Hair and grit thrown up by a robot's wheel must be kept from the belt drive inboard of it. This guard also holds two floor sensors. Positions count from the wheel's axis and from the guard's outer face.

- Tyre: 140 mm radius, 10 mm outboard.
- Base plate's top: 65 mm below the axis, with M4 threads 15 mm inboard, at 40 and 100 mm fore and aft.
- A bearing block, 48 mm wide with a 24 mm radius top, passes through on the axis and stands on the base.
- The body's ring, 3 mm outboard, leaves a 181 mm radius.
- Sensors: eyes 15 mm inboard, 153 mm fore and aft and 14 mm up, looking out and down, 35 degrees from plumb. Each bracket has a 3.9 mm peg 12 mm above the eye and an M4 × 8 screw 27 mm above the eye, through a 4 mm foot.
- The tyre's side must have nothing for fibres to catch on.
- 100 a year, half for each side of the robot.

The guard carries almost no load, so one laser-cut sheet with one bend will do. I use 3 mm 5052 aluminium: it bends without cracking and gives an M4 thread about four turns, so no nut stands out toward the tyre. It is anodised black.

An M4 × 8 screw through a sensor's 4 mm foot would stand 1 mm out of the face and catch fibres. I ask the brackets' designer for M4 × 6 here: their tips stay 1 mm below the face, and nearly three turns are enough for so light a sensor. The cut edges are broken by 0.3 mm on both faces before anodising, so that no burr catches either.

The wall is a disc of 177 mm radius, well past the tyre. A foot 22 mm wide turns inboard onto the base. Only the middle 224 mm is bent; the wings beside it stay flat and end 1 mm above the base. If they ended clear of the bend, 9 mm up, a gap 56 mm long would be left under each wing, beside the tyre, and hair could get through it to the belt. A relief slot 3 mm wide at each end of the bend, reaching 9 mm above the base, parts the wings from the foot. A 51 mm round-topped notch passes the bearing block with 1.5 mm to spare.

Each sensor looks through an upright slit of 22 × 7 mm. Its middle lies 13.5 / tan 35° = 19 mm below the eye, where the beam crosses the sheet, and beyond the tyre's edge. The holes are the same fore and aft, so one part fits both sides.

The model, in FreeCAD:

```python
"""Well plate. Closes the wheel well, and carries two cliff sensors on its inner side. Toward the tyre it is smooth.

The origin lies on the base plate's top, 65 below the wheel's axis, in the plane of the outer face; x runs outboard and z up.
WELL_X and the 141 in WELL_SCREWS count from the robot's middle.
The cut edges are drawn sharp; they are broken by 0.3 on both faces before anodising."""

import math
import FreeCAD as App
import Part
from FreeCAD import Vector

AXLE_Z = 140
BLOCK_W = 48
BASE_Z, BASE_T = 70, 5
BASE_TOP = BASE_Z + BASE_T
AXLE_RISE = AXLE_Z - BASE_TOP
WELL_X, WELL_T, WELL_R, WELL_FOOT, WELL_FOOT_L = 156, 3, 177, 22, 224
WELL_NOTCH, WELL_CLEAR = BLOCK_W + 3, 3 * WELL_T - AXLE_RISE  # the notch over the bearing block; the relief slots' top, from the axle
WELL_LOW, WELL_RELIEF = 1 - AXLE_RISE, 3  # the wings' lower edge, from the axle; the width of the relief slots at the bend's ends
WELL_SCREWS = [(along, 141) for along in (-100, -40, 40, 100)]
SENSOR_PEG = 12
SENSOR_SCREW = 27
HANGER_HOLE_D = 4.2
WELL_STATIONS, WELL_DROP, WELL_TILT, WELL_SLIT = [(-153, 14), (153, 14)], 12, 35, (22, 7)


def bent_strip(height, foot, thickness, width):
    """Sheet bent once, with an inside radius of one thickness."""
    t, y = thickness, -width / 2
    bend = 2 * t  # outside radius
    c = math.sqrt(0.5)
    top_out, top_in = Vector(0, y, height), Vector(-t, y, height)
    out_1, out_2 = Vector(0, y, bend), Vector(-bend, y, 0)
    in_1, in_2 = Vector(-t, y, bend), Vector(-bend, y, t)
    end_low, end_high = Vector(-foot, y, 0), Vector(-foot, y, t)
    out_mid = Vector(-bend + bend * c, y, bend - bend * c)
    in_mid = Vector(-bend + t * c, y, bend - t * c)
    outline = Part.Wire([
        Part.makeLine(top_out, out_1),
        Part.Arc(out_1, out_mid, out_2).toShape(),
        Part.makeLine(out_2, end_low),
        Part.makeLine(end_low, end_high),
        Part.makeLine(end_high, in_2),
        Part.Arc(in_2, in_mid, in_1).toShape(),
        Part.makeLine(in_1, top_in),
        Part.makeLine(top_in, top_out),
    ])
    return Part.Face(outline).extrude(Vector(0, width, 0))


def upright_slot(along, low, high, width):
    """Cutter along x for an upright slot; low and high are the centres of its round ends."""
    x, r = -WELL_FOOT - 1, width / 2
    a, b = Vector(x, along + r, low), Vector(x, along + r, high)
    c, d = Vector(x, along - r, high), Vector(x, along - r, low)
    outline = Part.Wire([
        Part.makeLine(a, b),
        Part.Arc(b, Vector(x, along, high + r), c).toShape(),
        Part.makeLine(c, d),
        Part.Arc(d, Vector(x, along, low - r), a).toShape(),
    ])
    return Part.Face(outline).extrude(Vector(WELL_FOOT + 2, 0, 0))


def cross_hole(along, up, radius):
    """Cutter along x for a round hole; up counts from the axle."""
    return Part.makeCylinder(radius, WELL_T + 2, Vector(-WELL_T - 1, along, AXLE_RISE + up), Vector(1, 0, 0))


WELL_M4 = [(along, up + SENSOR_SCREW) for along, up in WELL_STATIONS]  # for M4 x 6; a longer screw would stand out toward the tyre

middle = WELL_T / 2
foot = bent_strip(AXLE_RISE, WELL_FOOT, WELL_T, WELL_FOOT_L)

# beside the bend the wings run on down, flat
wing_end = math.sqrt(WELL_R**2 - WELL_LOW**2)
wing_start = WELL_FOOT_L / 2 + WELL_RELIEF
low, clear = AXLE_RISE + WELL_LOW, AXLE_RISE + WELL_CLEAR
left, right = Vector(0, -wing_end, low), Vector(0, wing_end, low)
rim = Part.Arc(left, Vector(0, 0, AXLE_RISE + WELL_R), right).toShape()
lower_edge = Part.makePolygon([
    right,
    Vector(0, wing_start, low),
    Vector(0, wing_start, clear),
    Vector(0, -wing_start, clear),
    Vector(0, -wing_start, low),
    left,
])
plate = Part.Face(Part.Wire([rim] + lower_edge.Edges)).extrude(Vector(-WELL_T, 0, 0))

well = plate.fuse(foot).removeSplitter()

cutters = [upright_slot(0, -AXLE_RISE, AXLE_RISE, WELL_NOTCH)]
for along, up in WELL_M4:
    cutters.append(cross_hole(along, up, 2))
slit_length, slit_width = WELL_SLIT
slit_reach = (slit_length - slit_width) / 2
for along, up in WELL_STATIONS:
    cutters.append(cross_hole(along, up + SENSOR_PEG, HANGER_HOLE_D / 2))
    slit_z = AXLE_RISE + up - (WELL_DROP + middle) / math.tan(math.radians(WELL_TILT))
    cutters.append(upright_slot(along, slit_z - slit_reach, slit_z + slit_reach, slit_width))
for along, x in WELL_SCREWS:
    cutters.append(Part.makeCylinder(2.25, WELL_T + 2, Vector(x - WELL_X, along, -1)))

for cutter in cutters:
    well = well.cut(cutter)

result = well.removeSplitter()
Part.show(result)
```
